The second arm of a robot carries its lift and roll drives; 3,000 a year. x runs from the elbow axis, heights from the elbow flange's seat.

- Elbow flange: spigot Ø99.9, 11.3 long, below the seat; eight M5 on Ø90; Ø5 dowel at x = −45. A 60 mm square motor rises through.
- Spline nut at x = 275: body Ø48, flange Ø64 seated at −21, six M4 on Ø56.
- M4 supports at +51: (226, ±45), (280, ±46). At +44: (44, ±44), (98, ±44), (62, ±45), (80, ±45). At +22: (119, ±41), (138, ±41), (163, ±44), (204, ±44).
- Stop block 28 x 20 at x = 90, top at −7, two M6 at x = 83 and 97; 10 kN sideways.
- Cover: pads 57 to 58 mm either side; M4 at (13, −4), (140, 46), (244, 46).
- Roll countershaft at x = 183.6: Ø30 pinion down to −7, and its end, within Ø15, down to −10.8.
- From below: Ø5 zeroing pin at (53.3, 30.8); camera on four M4 at (226, ±42), (256, ±42), seated at −12.5; M3 for the tool's earth wire at (280, −46), seated at −11.
- 8 kg at the nut; 56 N m at the elbow.

Twenty supports at three heights, a deep nut seat and a closed outline would take long to mill. At 3,000 a year a die-cast tray in A380 pays for its tool. Draft and ribs come with the die; only seats, post tops and holes are machined.

The floor is 3.5 mm thick. All bending from the nut ends at the elbow flange, so the side wall runs round it at its full 61 mm height, 5 mm thick at the floor and 3 mm at the top. Each post is tied to the wall by a rib.

The nut sits low in a Ø56 neck, which leaves 4 mm round its Ø48 bore. Six ribs carry its flange and screws. Both this bore and the elbow's have play, so it is the flat seats that keep the axes parallel: the nut's is cut with the elbow's as its datum, parallel to it within 0.03 mm.

The stop block is let 4 mm into a cast pocket, so its screws are spared the shear and only keep it from tipping: 10,000 N / (24 x 4 mm²) = 104 MPa on the pocket's side, between the block's rounded corners.

The model, in build123d:

```python
"""Arm 2. J2 is the elbow, at x = 0. z is the height above the robot's table: the elbow flange's seat lies at z = 250."""

import math
from functools import cache
from build123d import *

ARM2 = 275
PITCH = {3: 0.5, 4: 0.7, 5: 0.8, 6: 1, 8: 1.25, 10: 1.5, 12: 1.5}
CORE = {3: 2.5, 4: 3.3, 5: 4.2, 6: 5, 8: 6.8, 10: 8.5, 12: 10.5}
CLEAR = {3: 3.4, 4: 4.5, 5: 5.5, 6: 6.6}
PIN_D = 5
PIN_MATE = 5.1
BREAK, STOCK, DRAFT = 0.5, 0.5, 1  # lead-in chamfer, machining stock, die draft
NUT_BODY = 48
NUT_FLANGE = 64
NUT_CIRCLE = 56
RING_CIRCLE = 123
TRAY_Z, RIM_Z, LIP_Z, FLOOR = 239, 289, 301, 3.5
TRAY_BOTTOM, TRAY_RIM, LIP_R = (59.3, 49.5), (59.8, 58.8), 58.1  # radii about J2 and about the shaft
SLANT_X, SLANT, KNEE_R = 17, 48.5, 35  # where the cover's edge runs down to the underside
STEP_D, STEP_Z, NECK_D, NECK_Z, KEEL_W, KEEL_Z, KEEL_X = 78, 216, 56, 200, 44, 234, 148
LOBE_L, LOBE_W, LOBE_Z, LOBE_BEVEL = 54, 62, 217, 9
FLANGE2_SPIGOT = 100
FLANGE2_CIRCLE = 90
MOTOR2_Z, SEAT2_T, SEAT2_HOLE = 250, 6, 65
J2_STOP_X = 90
J2_STOP_L = 28
J2_STOP_W = 20
J2_STOP_SUNK, STOP_PAD = 4, 9  # the stop block is let into a pad of the floor, which takes the blow
SPLINE_FLANGE_Z = 229
ROLL_PLATE_Z, LIFT_PLATE_Z, POST_D = 272, 294, 10
POST_TAP, NUT_TAP, CAMERA_TAP, EARTH_TAP, SIDE_TAP = 10, 7.5, 5.5, 7, 11.5
SIDE_SCREWS = [(13, 246, 60.9), (140, 296, 59), (244, 296, 59)]  # along, height, seat from the middle
LEG_X = 71
ROLL_BELT2 = dict(pitch=5, teeth=70, small=16, large=48, width=15, z=252)  # from the countershaft to the spline nut; pulls 262 N at peak torque, of about 420 allowed
UP = (Align.CENTER, Align.CENTER, Align.MIN)
DOWN = (Align.CENTER, Align.CENTER, Align.MAX)


def tan(degrees):
    return math.tan(math.radians(degrees))


def polar(r, degrees, x=0):
    return x + r * math.cos(math.radians(degrees)), r * math.sin(math.radians(degrees))


def circle_of(d, count, start=0, x=0):
    return [polar(d / 2, start + 360 * k / count, x) for k in range(count)]


def both_sides(points):
    return [(x, side * y) for x, y in points for side in (1, -1)]


def at(points, z):
    return [(x, y, z) for x, y in points]


def pitch_r(teeth, pitch):
    return teeth * pitch / (2 * math.pi)


def centres(belt):
    """The distance between the pulleys at which the belt is taut."""
    r1, r2, c = pitch_r(belt["small"], belt["pitch"]), pitch_r(belt["large"], belt["pitch"]), belt["teeth"] * belt["pitch"] / 3
    for _ in range(30):
        a = math.asin((r2 - r1) / c)
        c = (belt["teeth"] * belt["pitch"] - r1 * (math.pi - 2 * a) - r2 * (math.pi + 2 * a)) / (2 * math.cos(a))
    return round(c, 2)


COUNTER_X = ARM2 - centres(ROLL_BELT2)
FLANGE2_SCREWS = circle_of(FLANGE2_CIRCLE, 8, 22.5)
NUT_SCREWS = circle_of(NUT_CIRCLE, 6, 30)
TRAY_DOWEL = (-FLANGE2_CIRCLE / 2, 0)
ZERO_ANGLE = 30
TRAY_ZERO = polar(RING_CIRCLE / 2, ZERO_ANGLE)
J2_STOP_SCREWS = [(J2_STOP_X + x, 0) for x in (-7, 7)]
LIFT_POSTS, LEG_POSTS = both_sides([(44, 44), (98, 44)]), both_sides([(LEG_X - 9, 45), (LEG_X + 9, 45)])
ROLL_POSTS, COUNTER_POSTS, CARRIER_POSTS = both_sides([(119, 41), (138, 41)]), both_sides([(163, 44), (204, 44)]), both_sides([(226, 45), (280, 46)])
CAMERA_HOLES, CAMERA_PAD = both_sides([(226, 42), (256, 42)]), (241, 42, 46, 12, 1.5)  # pads under the nose: place, length, width, height
EARTH_HOLE = (280, -46)  # for the tool's earth lead, under the nose


def tapped(d, depth, through=False):
    """A tapped hole at each current location, with the drill three pitches deeper."""
    Cylinder(d / 2, depth, align=DOWN, mode=Mode.SUBTRACT)
    if not through:
        Cylinder(CORE[d] / 2, depth + 3 * PITCH[d], align=DOWN, mode=Mode.SUBTRACT)


def bored(d, depth, lead_in=BREAK):
    Cylinder(d / 2, depth, align=DOWN, mode=Mode.SUBTRACT)
    if lead_in:
        Cone(d / 2 - 0.5, d / 2 + lead_in, lead_in + 0.5, align=DOWN, mode=Mode.SUBTRACT)


def turned(outline):
    """A solid of revolution about z through the points (radius, z)."""
    with BuildPart() as body:
        with BuildSketch(Plane.XZ):
            Polygon(*outline, align=None)
        revolve(axis=Axis.Z)
    return body.part


def drafted(x, y, r, z0, z1, angle=DRAFT):
    """A boss of radius r at z1 that widens toward z0."""
    plane = Plane((x, y, z0), z_dir=(0, 0, z1 - z0))
    return Solid.make_cone(r + abs(z1 - z0) * tan(angle), r, abs(z1 - z0), plane)


def slab(x0, x1, y0, y1, z0, z1, r, angle=DRAFT):
    """A round-cornered block that has these sizes at z0 and narrows toward z1."""
    with BuildSketch(Plane(((x0 + x1) / 2, (y0 + y1) / 2, z0), x_dir=(1, 0, 0), z_dir=(0, 0, z1 - z0))) as foot:
        RectangleRounded(x1 - x0, y1 - y0, r)
    return tapered(foot.sketch, z1 - z0, angle)


def tapered(sketch, height, angle):
    block = Solid.extrude(sketch.face(), (0, 0, height))
    if not angle:
        return block
    sides = [f for f in block.faces() if abs(f.normal_at().Z) < 0.01]
    return block.draft(sides, Plane(sketch.face().center(), z_dir=(0, 0, height)), angle).solid()


def plan(z, tail, nose, half, r_tail, r_nose):
    """A level section of the floor at the tail, which closes the cover from below."""
    with BuildSketch(Plane.XY.offset(z)) as section:
        with Locations(((tail + nose) / 2, 0)):
            Rectangle(nose - tail, 2 * half)
        fillet(section.vertices().group_by(Axis.X)[0], r_tail)
        fillet([v for v in section.vertices() if v.X > nose - 0.01], r_nose)
    return section.sketch


def stadium(z, r_tail, r_nose, length=ARM2):
    """A level section of the tray: two circles and their tangents."""
    a = math.degrees(math.acos((r_tail - r_nose) / length))
    with BuildSketch(Plane.XY.offset(z)) as section:
        with BuildLine():
            Line(polar(r_tail, -a), polar(r_nose, -a, length))
            ThreePointArc(polar(r_nose, -a, length), (length + r_nose, 0), polar(r_nose, a, length))
            Line(polar(r_nose, a, length), polar(r_tail, a))
            ThreePointArc(polar(r_tail, a), (-r_tail, 0), polar(r_tail, -a))
        make_face()
    return section.sketch


def lofted(sections, ruled=True):
    return Solid.make_loft([s.wire() for s in sections], ruled)


def under_edge(offset, front=420, low=190):
    """From the side: what lies under and ahead of the cover's edge, moved out by offset."""
    x = SLANT_X - offset / math.sin(math.radians(SLANT))
    with BuildSketch() as side:
        Polygon((x + (low - TRAY_Z) / tan(SLANT), low), (front, low), (front, RIM_Z + offset), (x + (RIM_Z + offset - TRAY_Z) / tan(SLANT), RIM_Z + offset), align=None)
        fillet(side.vertices().group_by(Axis.Y)[-1].sort_by(Axis.X)[0], KNEE_R + offset)
    return side.face()


def across(face, half=150):
    return Solid.extrude(Plane.XZ.offset(-half) * face, (0, -2 * half, 0))


def lobe(wall, top):
    """Behind the step under the nose, with a bevel at its rear; with wall, the room inside it."""
    with BuildPart() as block:
        add(slab(ARM2 - LOBE_L + wall, ARM2 - 2.5 * wall, wall - LOBE_W / 2, LOBE_W / 2 - wall, top, LOBE_Z + wall, 4, 2 + wall / 4))
        split(bisect_by=Plane((ARM2 - LOBE_L + LOBE_BEVEL, 0, LOBE_Z), z_dir=(1, 0, 1)).offset(wall))
    return block.part


def tray_room():
    """The inside, before posts and ribs."""
    floor, step = TRAY_Z + FLOOR, SPLINE_FLANGE_Z + STOCK
    with BuildPart() as room:
        add(lofted([stadium(floor, 53, 46.6), stadium(RIM_Z - 7, 53.7, 53.7), stadium(LIP_Z + 2, 54.1, 54.1)]))
        add(drafted(0, 0, FLANGE2_SPIGOT / 2 + 4.2, TRAY_Z, MOTOR2_Z + SEAT2_T, 2), mode=Mode.SUBTRACT)
        add(slab(KEEL_X + FLOOR, ARM2, FLOOR - KEEL_W / 2, KEEL_W / 2 - FLOOR, floor + 0.5, KEEL_Z + FLOOR, 6, 10))
        add(slab(-70, 17.5, -70, 70, TRAY_Z, MOTOR2_Z + SEAT2_T, 1, 2), mode=Mode.SUBTRACT)
        add(drafted(ARM2, 0, STEP_D / 2 - 4.6, floor + 0.5, STEP_Z + 4.5, 2))
        add(lobe(4, floor + 0.5))
        add(drafted(ARM2, 0, NUT_BODY / 2 + 3.2, STEP_Z, step, 2), mode=Mode.SUBTRACT)  # the nut's seat, on six ribs
        for k in range(len(NUT_SCREWS)):
            add(Pos(ARM2, 0) * Rot(0, 0, 30 + 60 * k) * slab(NUT_BODY / 2 - 2, STEP_D / 2 - 1, -4.3, 4.3, STEP_Z, step, 2, 2), mode=Mode.SUBTRACT)
        add(drafted(ARM2, 0, NUT_BODY / 2 - 1.1, step + 1, NECK_Z - 1, 1.2))
    return room.part


def j2_pocket():
    return drafted(0, 0, FLANGE2_SPIGOT / 2 - 0.9, TRAY_Z - 1, MOTOR2_Z - STOCK, 2) + slab(-SEAT2_HOLE / 2, SEAT2_HOLE / 2, -SEAT2_HOLE / 2, SEAT2_HOLE / 2, MOTOR2_Z - 1, MOTOR2_Z + SEAT2_T + 0.01, 10, 3)


def stop_pocket(more=0.1):
    """Cast to size for the J2 stop block."""
    x, y = J2_STOP_L / 2 + more + 0.1, J2_STOP_W / 2 + more + 0.1
    return slab(J2_STOP_X - x, J2_STOP_X + x, -y, y, TRAY_Z - 1, TRAY_Z + J2_STOP_SUNK + more - 0.1, 1.5 + more)


def under_nose():
    """Keel, step and neck."""
    with BuildPart() as boss:
        z = TRAY_Z + 1
        add(turned([(0, z), (0, NECK_Z), (NECK_D / 2 - 0.8, NECK_Z), (NECK_D / 2 - 0.2, NECK_Z + 0.6), (NECK_D / 2 + 0.2, STEP_Z), (STEP_D / 2 - 3.5, STEP_Z), (STEP_D / 2 - 0.6, STEP_Z + 3.5), (STEP_D / 2, z)]).moved(Pos(ARM2, 0)))
        add(lobe(0, z))
        with BuildPart() as cheeks:
            add(slab(ARM2 - 15, ARM2 + 9, -STEP_D / 2 - 1.2, STEP_D / 2 + 1.2, z, STEP_Z + 0.6, 4.5, 2))
            chamfer(cheeks.edges().group_by(Axis.Z)[0], 3)
            split(bisect_by=Plane((ARM2 - 15 + LOBE_BEVEL, 0, LOBE_Z), z_dir=(1, 0, 1)))
        add(slab(KEEL_X - 1, ARM2 - 30, -KEEL_W / 2 - 1, KEEL_W / 2 + 1, z, KEEL_Z, 9, 30))
        x, y, length, width, high = CAMERA_PAD
        for side in (1, -1):
            add(slab(x - length / 2, x + length / 2, side * y - width / 2, side * y + width / 2, z, TRAY_Z - high, 3, 10))
    return boss.part


TRAY_POSTS = [(LIFT_POSTS + LEG_POSTS, LIFT_PLATE_Z), (ROLL_POSTS + COUNTER_POSTS, ROLL_PLATE_Z), (CARRIER_POSTS, LIP_Z)]


def mid_wall():
    return lofted([stadium(TRAY_Z + 0.5, 56, 48), stadium(RIM_Z - 7, 56, 55.5), stadium(LIP_Z + 2, 56, 55.5)])


def tray_posts():
    """Posts, each tied to the wall, bosses for the cover's screws, ribs on the floor and the stop's pad."""
    low, rib, posts = TRAY_Z + FLOOR - 1, ROLL_POSTS[0][0], [(x, y, top) for points, top in TRAY_POSTS for x, y in points if y > 0]
    with BuildPart() as half:
        add([drafted(x, y, POST_D / 2 - 0.5, low, top + STOCK, 0.8) for x, y, top in posts])
        add([slab(x - 2.3, x + 2.3, y, 58, low, top - 4, 1.2, 0.8) for x, y, top in posts]
            + [slab(x - 5, x + 5, 49.5, 60, low, LIP_Z - 1, 2.5, 0.8) for x, _, _ in SIDE_SCREWS[1:]])
        add([slab(44, COUNTER_X - 10, 25.4, 28.6, low, low + 6, 1.2, 3), slab(rib - 1.7, rib + 1.7, -3, 58, low, low + 6, 1.2, 3), *(drafted(x, y, 4.2, low, low + 6, 3) for x, y in CAMERA_HOLES[2:3])])
        add([slab(J2_STOP_X - J2_STOP_L / 2 - 5, J2_STOP_X + J2_STOP_L / 2 + 5, -10, J2_STOP_W / 2 + 5, low, TRAY_Z + STOP_PAD, 4, 2), drafted(*TRAY_ZERO, 5.5, low, TRAY_Z + STOP_PAD, 2)])
        add(mid_wall(), mode=Mode.INTERSECT)
        split(bisect_by=Plane.XZ, keep=Keep.BOTTOM)
    return [half.part, half.part.mirror(Plane.XZ)]


@cache
def cast_tray():
    edge = across(under_edge(0))
    with BuildPart() as skin:
        add(lofted([stadium(TRAY_Z, TRAY_BOTTOM[0] - 1, TRAY_BOTTOM[1] - 1.5), stadium(TRAY_Z + 1.5, *TRAY_BOTTOM), stadium(RIM_Z, *TRAY_RIM)]))
        add(edge, mode=Mode.INTERSECT)
    with BuildPart() as lip:  # stands inside the cover, and carries the side walls at full height round the J2 seat
        add(tapered(stadium(TRAY_Z, LIP_R, LIP_R), LIP_Z - 1 - TRAY_Z, DRAFT))
        add(tapered(plan(TRAY_Z, -90, 0, 57.2, 52, 5), FLOOR, 8))  # closes the tail
        add(edge, mode=Mode.SUBTRACT)
    with BuildPart() as tray:
        add(skin.part)
        add(lip.part)
        add(under_nose())
        add(tray_room(), mode=Mode.SUBTRACT)
        add(tray_posts())
        add([j2_pocket(), stop_pocket()], mode=Mode.SUBTRACT)
    return tray.part


def side_screw_places(y=None):
    return [Pos(x, side * (y or seat), z) * Rot(-side * 90, 0, 0) for x, z, seat in SIDE_SCREWS for side in (1, -1)]


under = Rot(180, 0, 0)
with BuildPart() as tray:
    add(cast_tray())
    with Locations(Pos(0, 0, TRAY_Z) * under):
        bored(FLANGE2_SPIGOT, MOTOR2_Z - TRAY_Z)
    with Locations((ARM2, 0, SPLINE_FLANGE_Z)):
        Cylinder(NUT_FLANGE / 2 + 1, 2, align=UP, mode=Mode.SUBTRACT)
        bored(NUT_BODY, SPLINE_FLANGE_Z - NECK_Z)
    for points, top in TRAY_POSTS:
        with Locations(*at(points, top)):
            Cylinder(POST_D / 2, 1, align=UP, mode=Mode.SUBTRACT)
            tapped(4, POST_TAP)
    with Locations(*(Pos(ARM2 + x, y, SPLINE_FLANGE_Z) for x, y in NUT_SCREWS)):
        tapped(4, NUT_TAP)
    for points, d in ((FLANGE2_SCREWS, CLEAR[5]), ([TRAY_DOWEL], PIN_MATE), (J2_STOP_SCREWS, CLEAR[6]), ([TRAY_ZERO], PIN_D)):
        with Locations(*at(points, MOTOR2_Z + SEAT2_T)):
            bored(d, MOTOR2_Z + SEAT2_T - TRAY_Z, 0)
    with Locations(*(Pos(x, y, TRAY_Z - CAMERA_PAD[4]) * under for x, y in CAMERA_HOLES)):
        tapped(4, CAMERA_TAP)
    with Locations(Pos(*EARTH_HOLE, TRAY_Z) * under):
        tapped(3, EARTH_TAP)
    with Locations(*side_screw_places(LIP_R + 1)):
        tapped(4, SIDE_TAP, through=True)

result = tray.part
```
